Two vent lines of a CO2 dryer meet at the rear of its cabinet and leave by one pipe. The datum is the outlet's axis where it crosses the rear face of a 5 mm frame plate. That plate hangs above the axis: its lower edge is 18 mm up, a rail begins at 45, and two 5.5 mm holes lie 30 up and 13 either side. The cabinet's rear panel is 23.5 mm behind the datum, with a 26 mm hole on the axis for a G3/8 pipe. From the front, on the same axis, comes a fitting with an R3/8 taper. From the right comes a hand valve with an R1/4 taper, 13 mm in front of the datum; its stem stands 46 mm right of the axis, and its body needs 24 mm from stem to joint face. Gas passes at a few bar, down to -78 °C. 40 a year.

Three ports and a mounting face in three directions make this a milled block. Aluminium 6061 stays tough at -78 °C, and only waste gas touches it.

The body is 44 x 60 x 30 mm. Its half width of 22 follows from the hand valve: 46 - 24. Its rear face ends 22 mm behind the plate, 1.5 short of the panel. An 11 mm bore runs straight through, with Rp3/8 in front and G3/8 at the rear, each tapped 13 deep. The length of 60 leaves room between those two threads for the Rp1/4 side port. That port is also tapped 13 deep, so the valve can be turned on until its stem points the right way.

The plate is in the way above, so the block is stepped. The body's top is 15 mm over the axis and passes 3 mm under the plate. Behind the plate an upstand rises to 40, below the rail, with two M5 threads for screws from the front.

The part in OpenSCAD (millimetres):

```openscad
// Vent block. One rear outlet for both vent lines. It reaches forward under the frame plate.

$fn = 96;
eps = 0.01;

// Threads: [diameter, pitch]
M5 = [5, 0.8];
R_1_4 = [13.157, 1.337];
R_3_8 = [16.662, 1.337];
G_3_8 = [16.662, 1.337];
TAP_DEEP = 10;
BLOCK_R = 2;
PASSAGE = 4.6;
LONG_PORT = 13;
BURST_L = 22;

// from its bore, at the frame plate's rear face
VENT_BLOCK = [44, 60, 30];
VENT_UPSTAND = 40;
VENT_SCREWS = 26;
VENT_SCREW_Z = 30;
VENT_SIDE_Y = -13;
VENT_BORE = 11;

// Directions that turn +z outwards
RIGHT = [0, 90, 0];
BACK = [-90, 0, 0];
FRONT = [90, 0, 0];

wide = VENT_BLOCK[0];
long = VENT_BLOCK[1];
high = VENT_BLOCK[2];

module aim(at, way) {
    translate(at) rotate(way) children();
}

module bore(d, z0, z1) {
    translate([0, 0, z0]) cylinder(d = d, h = z1 - z0);
}

module rounded(length, width, r, z0, z1) {
    translate([0, 0, z0])
        linear_extrude(z1 - z0)
            offset(r) offset(delta = -r)
                square([length, width], center = true);
}

module drill(d, depth) {
    rotate_extrude()
        polygon([[0, eps], [d / 2, eps], [d / 2, -depth], [0, -depth - 0.3 * d]]);
}

// The tapping drill: stocked in tenths up to 14, and in quarters above.
function core(thread) =
    let (d = thread[0] - thread[1])
    d < 14 ? round(10 * d) / 10 : round(4 * d) / 4;

// A blind thread; its core is drilled three pitches deeper.
module tap(thread, depth) {
    bore(thread[0], -depth, eps);
    drill(core(thread), depth + 3 * thread[1]);
}

// A pipe thread with its run-out, and the passage behind it.
module port(thread, reach, deep) {
    bore(thread[0], -deep, eps);
    drill(core(thread), deep + 2 * thread[1]);
    drill(PASSAGE, reach);
}

difference() {
    translate([0, BURST_L - long / 2, 0])
        rounded(wide, long, BLOCK_R, -high / 2, VENT_UPSTAND);

    translate([-wide / 2 - eps, -long, high / 2])
        cube([wide + 2 * eps, long, VENT_UPSTAND - high / 2 + eps]);

    aim([0, BURST_L - long, 0], FRONT) tap(R_3_8, LONG_PORT);

    aim([0, BURST_L, 0], BACK) {
        tap(G_3_8, LONG_PORT);  // ISO 228 G3/8
        bore(VENT_BORE, -long - eps, eps);
    }

    aim([wide / 2, VENT_SIDE_Y, 0], RIGHT) port(R_1_4, wide / 2, LONG_PORT);

    for (s = [-1, 1])
        aim([s * VENT_SCREWS / 2, 0, VENT_SCREW_Z], FRONT) tap(M5, TAP_DEEP);
}
```
